The forward half of a rover's digging arm, one on each side, runs from a rigid knee to the pivot of a digging drum. Along its centre line from the knee point, it meets an equal tube of 40 mm square section that turns away by 82°, is clamped between side plates by M6 bolts across it at 45 and 160 mm, and at 480 mm holds a fixed 25 mm pivot that crosses it inside a square bush and is pinned by M6 screws from above and below, 9 mm either side of its middle. At worst it takes 245 N across its end and 60 N m of drum torque about the pivot, in abrasive soil.

Bending asks little here. The end load gives 245 × 0.32 = 78 N m at the nearest clamp bolt, and the drum's torque adds 60 N m. A 40 × 40 × 2 mm box section has 3,670 mm³, so it sees about 38 MPa. The 40 mm size comes from the mating tube, and its 36 mm inside leaves room for a bush round the 25 mm pivot.

- The knee end is mitred at 41°, half the turn, so that both tubes meet face to face. The plates carry the joint, and no weld is needed.
- The two clamp holes are 6.6 mm, with 10.2 mm mouths in one wall for crush sleeves.
- The pivot hole is reamed to 25 mm through both walls. Four 6.6 mm holes above and below let the pinning screws through to the bush.
- The tube ends 24 mm past the pivot.
- Material is 6063-T6; black paint takes the soil's scuffing.

The model, in build123d:

```python
"""Upper link. x runs from the knee point along the centre line, y is up, and z lies along the pivot."""

import math
from build123d import *

def sin(degrees):
    return math.sin(math.radians(degrees))


def cos(degrees):
    return math.cos(math.radians(degrees))


CLEAR = {3: 3.4, 4: 4.5, 5: 5.5, 6: 6.6, 8: 9, 10: 11}  # ISO 273 medium
BEARING = {6000: (10, 15.1, 26, 8), 6004: (20, 27, 42, 12), 6805: (25, 28.8, 37, 7)}  # bore, inner ring, outside, wide
CRUSH_HOLE = 10.2
SHAFT_SEAT = BEARING[6805][0]
LINK = 40
LINK_WALL = 2
LINK_END = 24
PIVOT_SCREWS = (-9, 9)  # along the pivot from the link's middle; at each place one screw comes from above and one from below
LOWER_SLOPE = 66
UPPER_L = 480
UPPER_SLOPE = -16
KNEE_TURN = LOWER_SLOPE - UPPER_SLOPE
UPPER_BOLTS = (45, 160)
X, Y, Z = Vector(1, 0, 0), Vector(0, 1, 0), Vector(0, 0, 1)
UP = (Align.CENTER, Align.CENTER, Align.MIN)


def hole(at, along, d, depth, **finish):
    """A drilled hole; finish is tap and tap_depth, ream, countersink, or blind for the drill's point."""
    return dict(at=Vector(at), along=Vector(along), d=d, depth=depth, **finish)


def across(x, axis, size, d, aside=(0, 0, 0), **finish):
    """A hole through both walls of a tube that lies along x."""
    return hole(X * x + Vector(aside) + axis * (size / 2), -axis, d, size, **finish)


def sleeved(x, axis, size, screw):
    """A bolt's hole through a box section. Its crush sleeve goes in through the wall towards axis, which the mating piece or a washer then covers."""
    return across(x, axis, size, CLEAR[screw], sleeve=True)


def drill(holes):
    for h in holes:
        d = h.get("ream", h["d"])
        with Locations(Plane(h["at"], z_dir=h["along"])):
            with Locations((0, 0, -1)):
                Cylinder(d / 2, h["depth"] + 1, align=UP, mode=Mode.SUBTRACT)
                if "tap" in h:
                    Cylinder(h["tap"] / 2, h["tap_depth"] + 1, align=UP, mode=Mode.SUBTRACT)
            if "countersink" in h:
                Cone(h["countersink"] / 2, 0, h["countersink"] / 2, align=UP, mode=Mode.SUBTRACT)
            if h.get("blind"):
                with Locations((0, 0, h["depth"])):
                    Cone(d / 2, 0, 0.3 * d, align=UP, mode=Mode.SUBTRACT)


def cut_list(w, h, wall, start, end, holes, mitres=(0, 0)):
    mouths = [hole(bolt["at"], bolt["along"], CRUSH_HOLE, wall) for bolt in holes if "sleeve" in bolt]
    return dict(w=w, h=h, wall=wall, start=start, end=end, holes=holes + mouths, mitres=mitres)


def pivot_bore(x, through):
    return across(x, Z, through, SHAFT_SEAT - 0.3, ream=SHAFT_SEAT)


UPPER_LINK = cut_list(LINK, LINK, LINK_WALL, 0, UPPER_L + LINK_END, [
    *[across(UPPER_L, Y, LINK, CLEAR[6], Z * z) for z in PIVOT_SCREWS], pivot_bore(UPPER_L, LINK), *[sleeved(x, Z, LINK, 6) for x in UPPER_BOLTS]], (-KNEE_TURN / 2, 0))
stock = UPPER_LINK

with BuildPart() as tube:
    with BuildSketch(Plane.YZ.offset(stock["start"] - stock["w"])):
        Rectangle(stock["w"], stock["h"])
        Rectangle(stock["w"] - 2 * stock["wall"], stock["h"] - 2 * stock["wall"], mode=Mode.SUBTRACT)
    extrude(amount=stock["end"] - stock["start"] + 2 * stock["w"])
    for x, mitre, way in ((stock["start"], stock["mitres"][0], 1), (stock["end"], stock["mitres"][1], -1)):
        split(bisect_by=Plane((x, 0, 0), z_dir=Vector(cos(mitre), -sin(mitre), 0) * way))
    drill(stock["holes"])

result = tube.part
```
